In a jack's overload valve, a 3 mm ball shuts off the pump's oil until the pressure reaches about 58 MPa. This part is what the ball shuts against. Its datum is the face turned towards the spring. The ball's centre must lie 5.7 mm below that face, and a 4 mm round follower reaches in to press on it with 103 N. The steel housing has an M10 × 1 thread running 8.55 mm in from the datum, reached through an 11 mm bore. Behind it the oil arrives through a 6 mm hole, whose edge lies 11 mm from the datum. No oil may pass round the part at 67 MPa. It is fitted once, from the spring's side, and oil let past the ball must flow back out that way. Make 3,000 a year.

The hole under the ball follows from the spring: 103 N / 58 MPa = 1.78 mm², which is a 1.5 mm hole. A 3 mm ball sits with its centre 1.3 mm above such a hole, so the seat lies 7 mm below the face.

I make it a screwed-in piece of 42CrMo4, bought quenched and tempered, which stands up to the ball better than a soft housing. The first 7 mm is thread. A 45° cone at the far end, running from 8.5 down to 4 mm, seals on the edge of the 6 mm hole as the piece is tightened, so it needs no gasket.

A 5 mm hexagon socket, 4.5 mm deep, takes the key. The 5 mm hole below it leaves 0.5 mm round the follower for the escaping oil. The ball's seat is 2.5 mm below the hexagon, clear of the broach and its chips, and is cut after broaching. The seat is then coined with a ball.

The part in FreeCAD (millimetres):

```python
"""Overload seat."""

import math
import FreeCAD as App
import Part
from FreeCAD import Vector

EDGE = 0.5  # usual chamfer
SEAT_M = 10
SEAT_L = 12
SEAT_THREAD = 7
SEAT_NOSE = 8.5
SEAT_TIP = 4
SEAT_KEY, SEAT_KEY_DEPTH, SEAT_HOLE = 5, 4.5, 7  # the ball's seat lies well below the key's socket, and is cut after broaching
ORIFICE_D = 1.5


def key_socket(key, depth, hole):
    """The room of a hexagon socket and of its pilot hole."""
    pilot = Part.makeCylinder(key / 2, hole, Vector(0, 0, -hole))
    radius = key / 2 / math.cos(math.radians(30))
    corners = [Vector(radius * math.cos(math.radians(60 * i)), radius * math.sin(math.radians(60 * i)), 0) for i in range(6)]
    hexagon = Part.Face(Part.makePolygon(corners + corners[:1]))
    return hexagon.extrude(Vector(0, 0, -depth)).fuse(pilot).removeSplitter()


profile = [
    Vector(x, 0, z)
    for x, z in [(0, 0), (0, -SEAT_L), (SEAT_TIP / 2, -SEAT_L), (SEAT_NOSE / 2, (SEAT_NOSE - SEAT_TIP) / 2 - SEAT_L), (SEAT_NOSE / 2, -SEAT_THREAD),
                 (SEAT_M / 2, (SEAT_M - SEAT_NOSE) / 2 - SEAT_THREAD), (SEAT_M / 2, -EDGE), (SEAT_M / 2 - EDGE, 0)]
]
seat = Part.Face(Part.makePolygon(profile + profile[:1])).revolve(Vector(0, 0, 0), Vector(0, 0, 1), 360)
seat = seat.cut(key_socket(SEAT_KEY, SEAT_KEY_DEPTH, SEAT_HOLE))
seat = seat.cut(Part.makeCylinder(ORIFICE_D / 2, SEAT_L, Vector(0, 0, -SEAT_L)))

result = seat
Part.show(result)
```
